- Holds the soft cap that stops scissors from closing too far, and sets the height of that cap.
- Datum: the outer side of an aluminium ring band, 3.1 mm thick, with an M2 x 0.4 hole through it.
- Adjustment: 0.6 mm in and 0.6 mm out, made once in the factory with the scissors shut. Only the inside of the ring can then be reached, with a 0.9 mm hexagon key (ISO 2936). Adhesive locks the thread afterwards.
- At no setting may it enter the finger opening.
- Cap: a ball-shaped hollow, 2.7 mm across, centred 2.25 mm above the datum, with a 2.0 mm mouth. It must snap on and stay.
- Axial push: up to 60 N.
- Water, sweat, disinfectant.
- Yearly need: 4,000.

303 stainless resists the wet and cuts freely, which suits a tiny turned part with a broached socket.

The M2 stem reaches 2.5 mm into the 3.1 mm band. Screwed in by 0.6 mm it ends flush with the opening; screwed out by 0.6 mm it still has 1.9 mm in the hole. The 2.7 mm ball stands 0.35 mm a side over the 2 mm stem, and this ledge holds the cap.

The 0.9 mm hexagon socket is in the stem's end, where the key can reach it with the scissors shut. It is 1 mm deep. A 0.95 mm pilot hole goes 0.4 mm deeper to take the broach's chips. The pilot is wider than the flats, so the key bears only near the corners. That will do for a dry thread, and is why the adhesive goes in after setting.

CAD program (FreeCAD, mm):

```python
"""Bumper stud."""

from math import cos, radians, sin, sqrt, tan

import FreeCAD as App
import Part
from FreeCAD import Vector

BUMPER_D = 3.9
BUMPER_HEIGHT = 4.2
BUMPER_SKIN = 0.6  # over the ball: thin, so that a hard squeeze doesn't bare the edges
BUMPER_THREAD = 2
STEM_LENGTH, STEM_CHAMFER = 2.5, 0.25  # ends inside the band at any setting
SOCKET_AF, SOCKET_DEPTH = 0.9, 1  # as in an ISO 4026 M2 set screw, for the ISO 2936 key of 0.9
PILOT_D, PILOT_DEPTH, PILOT_ANGLE = 0.95, SOCKET_DEPTH + 0.4, 140  # drilled past the socket, as room for the broach's chips
PILOT_POINT = PILOT_D / 2 / tan(radians(PILOT_ANGLE / 2))
BALL_RADIUS, BALL_AT = BUMPER_D / 2 - BUMPER_SKIN, BUMPER_HEIGHT - BUMPER_D / 2
BALL_NECK = Vector(BUMPER_THREAD / 2, 0, BALL_AT - sqrt(BALL_RADIUS**2 - (BUMPER_THREAD / 2) ** 2))


def bumper_stud_profile():
    """Radius and height, from the top of the ball to the end of the thread; z = 0 is the side of the ring."""
    thread = BUMPER_THREAD / 2
    top = Vector(0, 0, BALL_AT + BALL_RADIUS)
    ball = Part.Arc(top, Vector(BALL_RADIUS, 0, BALL_AT), BALL_NECK).toShape()
    stem = Part.makePolygon([
        BALL_NECK,
        Vector(thread, 0, STEM_CHAMFER - STEM_LENGTH),
        Vector(thread - STEM_CHAMFER, 0, -STEM_LENGTH),
        Vector(0, 0, -STEM_LENGTH),
        top,
    ])
    return Part.Face(Part.Wire([ball] + stem.Edges))


socket_radius = SOCKET_AF / 2 / cos(radians(30))
corners = [
    Vector(socket_radius * cos(radians(a)), socket_radius * sin(radians(a)), -STEM_LENGTH)
    for a in range(0, 360, 60)
]
socket = Part.Face(Part.makePolygon(corners + corners[:1])).extrude(Vector(0, 0, SOCKET_DEPTH))

pilot_profile = Part.makePolygon([
    Vector(0, 0, -STEM_LENGTH),
    Vector(PILOT_D / 2, 0, -STEM_LENGTH),
    Vector(PILOT_D / 2, 0, PILOT_DEPTH - STEM_LENGTH),
    Vector(0, 0, PILOT_DEPTH + PILOT_POINT - STEM_LENGTH),
    Vector(0, 0, -STEM_LENGTH),
])
pilot = Part.Face(pilot_profile).revolve(Vector(0, 0, 0), Vector(0, 0, 1), 360)

stud = bumper_stud_profile().revolve(Vector(0, 0, 0), Vector(0, 0, 1), 360)
result = stud.cut(socket).cut(pilot).removeSplitter()
Part.show(result)
```
